This shaft takes a stepper motor's torque, 0.51 N m at most in both directions, into a belt pulley. It must also offer a drive point on the far side for a second module that may be added later.

Measure from the pulley's middle. The pulley has an 8 mm bore reaching 14.1 mm each way, and an M4 set screw at its middle. The pulley runs in its own bearings. On the motor side a clamping coupling hub with an 8 mm bore grips from 24.5 to 34.5 mm, and its rubber spider begins right behind. On the other side the housing ends at 17.5 mm, and a later coupling needs 15 mm of shaft beyond that.

300 a year, indoors, partly exposed to hands.

Torque hardly loads an 8 mm shaft: 16 x 510/(π x 7.98³) is about 5 MPa, and little more at the flat. Fit and corrosion decide. The open stub gets handled, so the shaft is stainless 303, which also turns well.

It is ground to 7.98 mm, which slides into both 8 mm bores by hand. On the motor side it ends at 34.5 mm: the hub grips its full 10 mm, and the spider stays free. On the other side it runs to 32.5 mm, which puts 15 mm outside the housing. Total length is 67 mm.

A flat 10 mm long, centred on the pulley and 3.5 mm from the axis, seats the set screw. It stops the screw from slipping round, and any burr lies below the round surface, so the shaft still pulls out. Its length leaves room to shift the shaft while the coupling is set. Both ends have 0.4 mm chamfers.

The part in CadQuery (millimetres):

```python
"""Long shaft."""

import cadquery as cq

LEAD_IN = 0.4
SHAFT_D = 7.98
SHAFT_END = 34.5
STUB = 15
FLAT_AT, FLAT_L = 3.5, 10  # seat of the set screw
BLOCK_W = 35

tail = BLOCK_W / 2 + STUB

shaft = (
    cq.Workplane("XY", origin=(0, 0, -tail))
    .circle(SHAFT_D / 2)
    .extrude(tail + SHAFT_END)
    .edges("%CIRCLE")
    .chamfer(LEAD_IN)
    .cut(cq.Workplane("XY").box(2, SHAFT_D, FLAT_L).translate((FLAT_AT + 1, 0, 0)))
)

result = shaft
```
